- Carries a rover's compass drum above its electronics box; the compass must see no iron near it.
- Datum: top of the box's lid. The drum's underside is at 303 mm, and the drum with its compass weighs about 0.6 kg.
- A white PVC socket at each end, 50 mm outside, will be bored to suit the mast. The lower one is 65 mm high with a 3 mm floor; the upper one has a 3 mm roof under the drum and is to be joined for good.
- Four brackets hold the foot. Their 2.9 mm tapping screws enter radially at 45° to the rover's axis, 14 and 30 mm above the lid, and reach 6.5 mm in from the socket's outside.
- A hand may catch the drum with 50 N, 271 mm above the lower socket.
- Sun and dry dust. Quantity: one a year.

Steel would upset the compass. Aluminium would not, but it cannot be solvent-welded to PVC sockets. A length of 1 1/4 inch PVC pipe can, and needs only sawing and drilling.

The pipe is 42.2 mm outside with a 3.6 mm wall, which leaves the 50 mm sockets almost 4 mm of wall. The 50 N pull gives 13.6 N m at the lower socket. Over the pipe's 3,890 mm³ that is 3.5 MPa, less than a tenth of what PVC bears.

Its length is 297 mm: the 303 mm from lid to drum, less the sockets' 3 mm floor and roof. Eight 2.2 mm pilot holes, 11 and 27 mm from the foot, meet the bracket screws. The screws cut their own thread and end 2.6 mm into the wall, short of the bore.

CAD program (build123d, mm):

```python
"""Mast. z = 0 is its foot, 3 mm above the lid; BOX_H and DRUM_Z count from the underside of the electronics box."""

import math
from build123d import *

TAPPING_HOLE = 2.2
BOX_H = 152
MAST_D = 42.2
MAST_WALL = 3.6
SOCKET_D = 50
SOCKET_LIP = 3
MAST_SCREWS_Z = (14, 30)
DRUM_Z = 455


def polar(r, angle):
    return r * math.cos(math.radians(angle)), r * math.sin(math.radians(angle))


def bolt_circle(d, count, start=90):
    return [polar(d / 2, start + k * 360 / count) for k in range(count)]


def outline(*corners):
    """A face through (u, v) corners; a third number rounds the corner by that radius, or chamfers it if negative."""
    spots, edges = [], []
    for before, here, after in zip(corners[-1:] + corners[:-1], corners, corners[1:] + corners[:1]):
        p, size = Vector(*here[:2]), here[2] if len(here) > 2 else 0
        a, b = (Vector(*before[:2]) - p).normalized(), (Vector(*after[:2]) - p).normalized()
        half = math.radians(a.get_angle(b)) / 2
        back = size / math.tan(half) if size > 0 else -size
        spots.append((p + a * back, p + (a + b).normalized() * (size / math.sin(half) - size) if size > 0 else None, p + b * back))
    for (start, middle, end), following in zip(spots, spots[1:] + spots[:1]):
        if (end - start).length > 1e-6:
            edges.append(Edge.make_line(start, end) if middle is None else Edge.make_three_point_arc(start, middle, end))
        if (following[0] - end).length > 1e-6:
            edges.append(Edge.make_line(end, following[0]))
    face = Face(Wire(edges))
    return face if face.normal_at().Z > 0 else -face


def half_section(*corners):
    """The half section of a round piece from (diameter, z) corners, ready to revolve about z."""
    return Plane.XZ * outline(*[(c[0] / 2, *c[1:]) for c in corners])


def drill(points, way, d, depth, blind=False, sink=0):
    """Holes from the points along the way; a blind one ends in the drill's point, and sink is a 90 degree countersink's diameter."""
    mouth = [(sink, 0), (d, (sink - d) / 2)] if sink else [(d, 0)]
    cutter = Solid.revolve(half_section((0, 0), *mouth, (d, depth), (0, depth + 0.3 * d * blind)), 360, Axis.Z)
    add([Plane(origin=p, z_dir=way) * cutter for p in points], mode=Mode.SUBTRACT)


def tube(d, wall, start, end):
    with BuildPart() as part:
        with BuildSketch(Plane.XY.offset(start)):
            Circle(d / 2)
            Circle(d / 2 - wall, mode=Mode.SUBTRACT)
        extrude(amount=end - start)
    return part.part


def drill_mast_pilots(lift):
    """Pilot holes right through the wall; the brackets' screws cut their thread through the socket and part of the way into the pipe."""
    for x, y in bolt_circle(SOCKET_D, 4, 45):
        drill([(x, y, z + lift) for z in MAST_SCREWS_Z], (-x, -y, 0), TAPPING_HOLE, SOCKET_D / 4)


pipe = tube(MAST_D, MAST_WALL, 0, DRUM_Z - BOX_H - 2 * SOCKET_LIP)
with BuildPart() as part:
    add(pipe)
    drill_mast_pilots(-SOCKET_LIP)

result = part.part
```
